A rover's leg hangs on this shaft, and its leads run inside it. Four a year, indoors.

z is outward from the box's side.
- Two 15 mm bearings with 17.9 mm inner rings: z = -8 to -3 and -29 to -24. A keyed gear sits between them (3 x 3 x 10 mm key at z = -16).
- The leg's seat is at z = 5.5, inside a 34.4 mm recess, and needs exact angular location. Fixed parts end at z = 0.
- The leg's outer cover lies at z = 31 and has a central M4 screw.
- Two leads enter from the inner end with plugs on, the larger 8 x 5 mm in section, and leave inside the leg between z = 13 and 25. Below that the leg's boss, with an 18 mm bore, and its screw heads stand round the shaft.
- A ring magnet, 13 x 10 x 4 mm, turns with the inner end at z = -35. Bearing and gear must come off over it.
- Load: 19 N at z = 70.5 across the axis; 3.6 N m peak torque.

The plug sets the bore: 8 x 5 mm has a diagonal of 9.4 mm, so I drill 9.8. Strength isn't the issue. At the outer bearing the moment is 19 x 76 = 1444 N mm on a 15 mm tube of 271 mm³, about 5 MPa.

I turn it from 7075-T6 bar, with both bearing seats in one chucking so that they line up. A 17.5 mm shoulder touches only the bearing's inner ring, and a retaining-ring groove at z = -29 closes the stack. The magnet sits inside the end, in a 13.15 mm seat, so nothing on the shaft has to pass over a larger diameter.

The flange is 34 mm across and 4.5 mm thick, with four dowel holes to drive and locate the leg and four M3 threads to hold it. Beyond it an 8 mm slot through both walls lets the leads out. The end is solid for the M4 thread.

The price of the bore is at the keyseat, where only 0.8 mm of wall remains.

The part in build123d (millimetres):

```python
"""Hip shaft. Hollow for the leg's leads. The flange drives the thigh by four dowels, and the end steadies its cover."""

from math import cos, radians, sin, tan
from build123d import *

M3 = 3
M4 = 4
LEAD_IN = 0.4
DOWEL_D = 3
DOWEL_TIGHT = DOWEL_D - 0.02
BRG_BORE = 15
BRG_W = 5
JOURNAL = BRG_BORE + 0.01
BRG_LAND = 17.5
PANEL = 3
HOUSING_Z = -PANEL
INNER_BRG_Z = -24
GEAR_Z = (-18.5, -13.5)
KEY = 3
KEY_L = 10
KEY_SEAT = 1.8
KEY_Z = sum(GEAR_Z) / 2
CLIP_GROOVE_D = 14.3
CLIP_GROOVE_W = 1.1
CLIP_Z = INNER_BRG_Z - BRG_W
MAGNET_W = 4
MAGNET_SEAT = 13.15
SHAFT_END, SHAFT_BORE, SHAFT_BORE_END = -35, 9.8, 22
FLANGE_D, FLANGE_Z, FLANGE_PCD = 34, (1, 5.5), 26
WINDOW_W = 8
WINDOW_Z = (7, 24)
COVER_Z = 31
CUT = Mode.SUBTRACT


def polar(r, angle):
    return r * cos(radians(angle)), r * sin(radians(angle))


def rod(d, z0, z1, mode=Mode.ADD):
    with Locations((0, 0, (z0 + z1) / 2)):
        Cylinder(d / 2, abs(z1 - z0), mode=mode)


def sink(d, mouth, z, out=1):
    """A 90 degree countersink from the hole d to the diameter mouth, in the face at z that looks along out."""
    depth = (mouth - d) / 2
    with Locations((0, 0, z - out * depth / 2)):
        Cone(*(d / 2, mouth / 2)[::out], depth, mode=CUT)


def section(points):
    """The half section of a round piece, from (diameter, z) corners."""
    with BuildSketch(Plane.XZ) as half:
        with BuildLine():
            Polyline([(d / 2, z) for d, z in points], close=True)
        make_face()
    return half.sketch


def clip_groove(d, z):
    """For a retaining ring that bears on the face at z."""
    revolve(section([(d, z), (d + 4, z), (d + 4, z - CLIP_GROOVE_W), (d, z - CLIP_GROOVE_W)]), Axis.Z, mode=CUT)


FLANGE_HOLES = [polar(FLANGE_PCD / 2, a) for a in range(0, 360, 90)]
FLANGE_DOWELS = [polar(FLANGE_PCD / 2, a) for a in range(45, 360, 90)]
C = 2 * LEAD_IN  # what a lead-in takes off a diameter
SHAFT_INNER = [(JOURNAL - C, SHAFT_END), (JOURNAL, SHAFT_END + LEAD_IN), (JOURNAL, HOUSING_Z), (BRG_LAND, HOUSING_Z),
               (BRG_LAND, FLANGE_Z[0]), (FLANGE_D - C, FLANGE_Z[0]), (FLANGE_D, FLANGE_Z[0] + LEAD_IN)]
SHAFT_OUTER = [(FLANGE_D, FLANGE_Z[1] - LEAD_IN), (FLANGE_D - C, FLANGE_Z[1]), (BRG_BORE, FLANGE_Z[1]), (BRG_BORE, COVER_Z - LEAD_IN), (BRG_BORE - C, COVER_Z)]


def turned(outline):
    revolve(section([(0, outline[0][1]), *outline, (0, outline[-1][1])]), Axis.Z)


def key_outline():
    with BuildSketch(Plane.YZ.offset(BRG_BORE / 2 - KEY_SEAT)) as outline:
        with Locations((0, KEY_Z)):
            SlotOverall(KEY_L, KEY, rotation=90)
    return outline.sketch


with BuildPart() as part:
    turned(SHAFT_INNER + SHAFT_OUTER)
    clip_groove(CLIP_GROOVE_D, CLIP_Z)
    point = SHAFT_BORE / 2 / tan(radians(70))
    revolve(section([(0, SHAFT_END), (SHAFT_BORE, SHAFT_END), (SHAFT_BORE, SHAFT_BORE_END), (0, SHAFT_BORE_END + point)]), Axis.Z, mode=CUT)
    # the magnet lies inside the end, so that ring, bearing and gear all come off over it
    rod(MAGNET_SEAT, SHAFT_END, SHAFT_END + MAGNET_W, CUT)
    sink(MAGNET_SEAT, MAGNET_SEAT + 0.6, SHAFT_END, -1)
    rod(M4, SHAFT_BORE_END, COVER_Z, CUT)
    with Locations(*FLANGE_HOLES):
        rod(M3, *FLANGE_Z, CUT)
    with Locations(*FLANGE_DOWELS):
        rod(DOWEL_TIGHT, *FLANGE_Z, CUT)
    with BuildSketch(Plane.YZ):
        with Locations((0, sum(WINDOW_Z) / 2)):
            SlotOverall(WINDOW_Z[1] - WINDOW_Z[0], WINDOW_W, rotation=90)
    extrude(amount=BRG_BORE, both=True, mode=CUT)
    extrude(key_outline(), amount=KEY, mode=CUT)

result = part.part
```
